We need a soft cover for the outer side of a rescue buoy's port handle, 1,000 a year. A swimmer's wet hand pulls on it with up to 290 N, in salt water and sun.

Datum: X outward from the buoy's centre line, Y forward from its tail, Z up from the handle's mid-plane, in mm.
- The handle is 30 thick with edges rounded by 8. Its outer edge is an arc through (266, 755), (299, 685), (319, 601). In plan its front corner, where an arc from (150, 803) through (218, 779) meets it, is rounded by 108, and its rear corner, where a line leads to (262, 568), by 52.
- The seat lies 2.2 below that surface on top, bottom and outer side. It runs out inboard into the hand hole, whose edge passes (246, 724), (271, 674), (287, 617).
- The seat's end steps lie 0.4 outside the lines (294, 632)–(335, 638) and (252, 722)–(300, 764).
- Two M3 nuts in the underside, at (272, 708) and (296, 649), have heads 6.5 across and 1.5 high. Their washers have 10 mm flanges that stop 1.9 from the seat.

The cover must finish flush with the handle.

A wet hand needs something softer than the handle, and sun and salt rule out rubbers that crack outdoors. I choose EPDM, moulded to shape.

The seat is 2.2 mm deep, so a 2.2 mm shell finishes flush with the handle at both ends. It wraps the outer edge as a C, over the top and under the bottom, and follows the handle's rounding. A pull aft then presses it onto the handle and against the seat's rear end. Inboard, flanges that ended at full thickness would leave a step of 2.2 mm down to the bare seat. Both therefore run on toward the hand hole and thin down with the handle's rounding. They end 3.1 mm from the hole, where the rounding has dropped by 1.7 mm and leaves an edge of 0.5 mm; a thinner one would soon tear.

A pull outward needs more than the shape and the screws. The C is open inboard, where its edge stands 0.5 mm above the bare seat and fingers can still catch it, and the seat's ends splay outward. The two screws alone would have to hold the cover: 290 N would put 145 N on each hole, or 15 MPa where the rubber bears on a nut head of 6.5 x 1.5 mm, and soft EPDM tears at about 10. I therefore choose a flexible polyurethane adhesive between cover and seat over the whole inner face, some 7500 mm², which brings 290 N down to under 0.05 MPa on average. Fingers that catch the edge peel it, though: 290 N over a hand's width of some 80 mm is 3.6 N/mm, and samples soaked in salt water must show that the bond holds this. The handle is polyethylene, so its seat is flame-treated first, and the rubber primed.

Only the lower flange is pierced. Its two holes are 7 mm, which clears the 6.5 mm nut heads. The washer flanges stop at 1.9 mm and so squeeze the rubber by 0.3 mm, enough to hold it without crushing it. The top, where the palm lies, stays whole.

CAD program (build123d, mm):

```python
"""Port grip. X runs to starboard here, so the grip lies at negative X: the brief's outward X with its sign changed."""

from functools import cache
from build123d import *

HANDLE_EDGE = [(150, 803), (218, 779), (266, 755), (299, 685), (319, 601), (262, 568), (150, 640)]
HANDLE_CORNERS = (108, 52)
HAND_HOLE = [(185, 700), (246, 724), (271, 674), (287, 617), (225, 600)]
HANDLE_THICK = 30
HANDLE_ROUND = 8
HAND_HOLE_ROUND = 12
GRIP_ZONE = [(246, 716.75), (268, 674), (282, 630.24), (335, 638), (300, 764)]  # it runs out into the hand hole
GRIP_STOP = 3.1  # from the hand hole, where the handle's rounding leaves the cover 0.5 thick
GRIP_THICK = 2.2
GRIP_SCREWS = [(272, 708), (296, 649)]  # from below
RIVET_NUTS = {3: (5, 6.5, 14), 4: (6, 8, 15), 5: (7, 9, 18)}


def prism(sketch, z0, z1, taper=0):
    """A sketch drawn at z0 and pulled to z1, narrowing by taper degrees on the way."""
    solids = []
    for face in sketch.faces():
        with BuildPart() as pulled:
            extrude(Pos(0, 0, z0) * face, amount=abs(z1 - z0), dir=(0, 0, 1 if z1 > z0 else -1))
            if taper:
                draft([f for f in pulled.faces() if abs(f.normal_at().Z) < 0.5], Plane((0, 0, z0), z_dir=(0, 0, z1 - z0)), taper)
        solids.append(pulled.solid())
    return Part(solids)


def discs(d, places=((0, 0),)):
    with BuildSketch() as outline, Locations(*places):
        Circle(d / 2)
    return outline.sketch


def outline_of(*runs, r=0.0, grow=0.0):
    """A closed outline: each run is a corner or the three points of an arc; straight lines join them, and corners are rounded by r."""
    with BuildSketch() as outline:
        with BuildLine():
            for run, following in zip(runs, runs[1:] + runs[:1]):
                if len(run) == 3:
                    ThreePointArc(*run)
                if run[-1] != following[0]:
                    Line(run[-1], following[0])
        make_face()
        if r:
            fillet(outline.vertices(), r)
        if grow:
            offset(amount=grow)
    return outline.sketch


def grip_zone(plan=GRIP_ZONE, grow=0.0):
    return prism(outline_of(plan[:3], plan[3:4], plan[4:], r=1, grow=grow), -HANDLE_THICK, HANDLE_THICK)


def handle_slab(proud):
    """A handle before its hand hole is cut."""
    with BuildPart() as slab:
        with BuildSketch() as plan:
            add(outline_of(HANDLE_EDGE[:3], HANDLE_EDGE[2:5], HANDLE_EDGE[5:6], HANDLE_EDGE[6:]))
            if proud:
                offset(amount=proud, kind=Kind.INTERSECTION)
            for corner, r in zip(HANDLE_EDGE[2::2], HANDLE_CORNERS):
                fillet(plan.vertices().sort_by_distance(corner)[0], r + proud)
        extrude(amount=HANDLE_THICK / 2 + proud, both=True)
        fillet([e for e in slab.edges().filter_by(Plane.XY) if e.distance_to(HANDLE_EDGE[-1]) > HANDLE_THICK], HANDLE_ROUND + proud)
    return slab.part


def hand_hole(grow=0.0):
    return prism(outline_of(HAND_HOLE[:1], HAND_HOLE[1:4], HAND_HOLE[4:], r=HAND_HOLE_ROUND, grow=grow), -HANDLE_THICK, HANDLE_THICK)


def handle_body():
    """A handle with its hand hole, whose edges are rounded too."""
    with BuildPart() as handle:
        add(handle_slab(0))
        add(hand_hole(), mode=Mode.SUBTRACT)
        fillet([e for f in handle.faces().filter_by(Plane.XY) for w in f.inner_wires() for e in w.edges()], HANDLE_ROUND)
    return handle.part


def pins(d, places, z0, z1, taper=0):
    return prism(discs(d, places), z0, z1, taper)


@cache
def make_starboard_grip():
    """Its whole inner face is bonded to the seat."""
    with BuildPart() as grip:
        add(handle_body() & grip_zone())
        add([handle_slab(-GRIP_THICK), hand_hole(GRIP_STOP), pins(RIVET_NUTS[3][1] + 0.5, GRIP_SCREWS, 0, -HANDLE_THICK)], mode=Mode.SUBTRACT)
    return grip.part


piece = make_starboard_grip()

with BuildPart() as other:
    add(piece.mirror(Plane.YZ))

result = other.part
```
